A robot's wheel is held on its shaft by one central M8 cap screw, whose head is 13 mm across. The aluminium hub has a 20 mm bore, opened to 21.2 mm at the mouth, and a keyway that reaches 12.8 mm from the axis. The shaft ends 0.5 mm inside the hub's outer face. This part passes the screw's 15 kN to the hub, clamping it against a collar on the shaft. Lightening holes in the hub begin 26 mm from the axis. Each robot has two such wheels, and 60 robots are built a year.

A large M8 washer, 24 mm across, would reach only 12 mm from the axis. It would miss the keyway's end and have barely 1.4 mm of seat round the bore. I make the washer 31 mm across, so it covers the keyway with over 2 mm to spare and stays well inside the lightening holes.

Inside its 0.5 mm edge break, the ring between 21.2 and 30 mm bears on about 340 mm² of aluminium, so 15 kN give some 44 MPa. The washer spans the open bore, and a thin one would dish into it. At 5 mm thick, the shear round the screw head is 15,000/(π × 13 × 5) = 73 MPa, but bending governs. The load comes in at the head's edge, 6.5 mm from the axis, and leaves at the bore's mouth, 10.6 mm from it, so the lever is 4.1 mm. Spread over the ring's whole section, 11 mm wide, that asks for 15,000 × 4.1/(2π × 11 × 5²/4) = 142 MPa. C45 bar yields at some 370 MPa, so the washer bridges the bore up to about 39 kN. The hole is 9 mm, normal clearance for M8. It is turned from C45 bar and blackened.

CAD program (build123d, mm):

```python
"""Wheel washer."""

from build123d import *

CLEAR = {3: 3.4, 4: 4.5, 5: 5.5, 6: 6.6, 8: 9, 10: 11, 12: 13}  # ISO 273 clearance holes
WHEEL_WASHER_D, WHEEL_WASHER_T = 31, 5  # it bridges the hub's bore to 39 kN; the screw's 15 kN hold 25 N m by friction on the shaft's collar


def outline(points, on=Plane.XY):
    """A closed sketch through points (u, v) or (u, v, corner radius)."""
    area = sum(a[0] * b[1] - a[1] * b[0] for a, b in zip(points, [*points[1:], points[0]]))
    with BuildSketch(on) as sketch:
        Polygon(*[p[:2] for p in (points if area > 0 else points[::-1])], align=None)
        for u, v, radius in (p for p in points if len(p) == 3):
            fillet(sketch.vertices().sort_by_distance((u, v, 0))[0], radius)
    return sketch.sketch


def spin(profile, mode=Mode.ADD):
    """A half section of (radius, z) points, turned about z."""
    revolve(outline(profile, Plane.XZ), Axis.Z, mode=mode)


def ring(bore_d, outer_d, length, edge=0.5):
    """Half section of a ring with all four edges broken."""
    a, b = bore_d / 2, outer_d / 2
    return [(a, edge), (a + edge, 0), (b - edge, 0), (b, edge), (b, length - edge), (b - edge, length), (a + edge, length), (a, length - edge)]


with BuildPart() as washer:
    spin(ring(CLEAR[8], WHEEL_WASHER_D, WHEEL_WASHER_T))

result = washer.part
```
